Twelve of these fasteners hold a damper's hub between two steel plates, for good. That makes 240,000 a year.

- Stack: a 4 mm plate, a 17.4 mm hub flange and another 4 mm plate, with 6 mm holes through all three.
- Hole centres on a 76 mm circle, evenly spaced.
- Hub boss inside the circle: 57 mm across on one side, 55 mm on the other. The plates are flat out to about 88 mm diameter.
- Height free above each plate: 4.8 mm.
- Torque from plates to hub: 650 N m, pulsing and reversing, so the joint must have no play.
- Dry, -30 to 120 °C.
- All twelve are fitted in one press stroke.

A rivet that swells to fill its hole gives a joint without play, and one stroke can set all twelve. I use soft C10C cold-heading steel, zinc plated, with the first head cold formed.

Each rivet takes 650 / 0.038 / 12 = 1,425 N. It is cut at two planes of 28.3 mm² each, so the shear stress is only 25 MPa.

The shape is the set rivet: a 6 mm shank over a 25.4 mm grip, with a head of 11.5 x 3 mm at each end. A head of about two diameters is normal for forming in one blow. It reaches radius 43.75, still on the plates' flat part, and leaves 3.75 mm to the larger boss for the tool. Heads stay 1.8 mm inside the free height. Their outer edges are rounded by 1 mm.

The part in OpenSCAD (millimetres):

```openscad
// Rivet.

$fn = 96;

RIVET_HOLE = 6;
HEAD_D = 11.5;
HEAD_H = 3;
HEAD_EDGE = 1;
SIDE_T = 4;
SIDE_Z = 7.7;
DISH_H = 1;
FLANGE_T = 2 * (SIDE_Z + DISH_H);

grip = FLANGE_T + 2 * SIDE_T;

// Head seated on z = 0, with its outer edge rounded
module head() {
    rotate_extrude()
        hull() {
            square([HEAD_D / 2, HEAD_H - HEAD_EDGE]);
            square([HEAD_D / 2 - HEAD_EDGE, HEAD_H]);
            translate([HEAD_D / 2 - HEAD_EDGE, HEAD_H - HEAD_EDGE])
                circle(r = HEAD_EDGE);
        }
}

union() {
    // The shank runs halfway into each head
    cylinder(d = RIVET_HOLE, h = grip + HEAD_H, center = true);

    for (side = [0, 1])
        mirror([0, 0, side])
            translate([0, 0, grip / 2])
                head();
}
```
